Each of the twelve slots in a servo motor's core needs insulation between the 200 V coils and the steel, which makes 24,000 pieces a year. The slot is 9.5 mm wide at radius 37 mm and widens to 14.5 mm at radius 46.3 mm; its bottom is a shallow V that reaches radius 48.2 mm, and its corners have a 0.5 mm radius. It opens toward the bore through a 3 mm gap, by which a needle lays the wire. The core is 25 mm long, and a 2.4 mm plastic end plate with the same slot lies on each end. A separate strip shuts the gap after winding.

Every 0.1 mm of liner is taken from the copper, so this is thin film: PET, 0.25 mm, cut on a steel-rule die and folded hot over a form of the slot's shape.

It is 29.8 mm long, which is the core and both end plates together. One piece then covers the joints between steel and plastic, where a shorter liner would leave a gap for a spark to cross.

The folds follow the slot with a 0.5 mm outside radius, so the film lies flat against the steel. Its two lips turn in behind the tooth tips and stop 3.2 mm apart. That keeps each edge 0.1 mm behind the side of the opening, out of the needle's way, and gives the closing strip a ledge to lie on.

The model, in build123d:

```python
"""Slot liner. Folded film, in the slot on +x."""

import math
from build123d import *

SLOTS = 12
SHEET_T, SHEETS = 0.5, 50
STACK = SHEETS * SHEET_T
TOOTH_W, TOOTH_END, SLOT_OPEN, SLOT_FILLET = 10, 46.6, 3, 0.5
TIP_BACK = 37  # the flat behind the tips, on both sides of a slot's opening: the tips are 1.6 thick, and 1.9 at their root
CREEPAGE = 2.4  # the least way from a live part to the frame, through air or over a surface
FILM_T, FILM_OPEN = 0.25, 3.2  # one liner lines a slot from end to end, and runs on through both insulators
CAP_T = CREEPAGE
LINER_L = STACK + 2 * CAP_T


def polar(radius, angle):
    return radius * math.cos(math.radians(angle)), radius * math.sin(math.radians(angle))


def slot_corners(inset=0, opening=SLOT_OPEN):
    """The corners of a slot that lies along +x, drawn in by inset: from one lip, along tooth and bottom, round to the other lip."""
    cos, sin = polar(1, 180 / SLOTS)
    back, flank, end = TIP_BACK + inset, TOOTH_W / 2 + inset, TOOTH_END - inset
    side = [(back, -opening / 2), (back, (flank - back * sin) / cos), (end * cos + flank * sin, flank * cos - end * sin)]
    return [*side, (end / cos, 0), *[(x, -y) for x, y in side[::-1]]]


def round_corners(outline, corners, radius):
    fillet([outline.vertices().sort_by_distance((x, y, 0))[0] for x, y in corners], radius)


outer, inner = slot_corners(0, FILM_OPEN), slot_corners(FILM_T, FILM_OPEN)
with BuildPart() as liner:
    with BuildSketch() as section:
        Polygon(*outer, *inner[::-1], align=None)
        round_corners(section, inner[1:-1], SLOT_FILLET - FILM_T)
        round_corners(section, outer[1:-1], SLOT_FILLET)
    extrude(amount=LINER_L)

result = liner.part
```
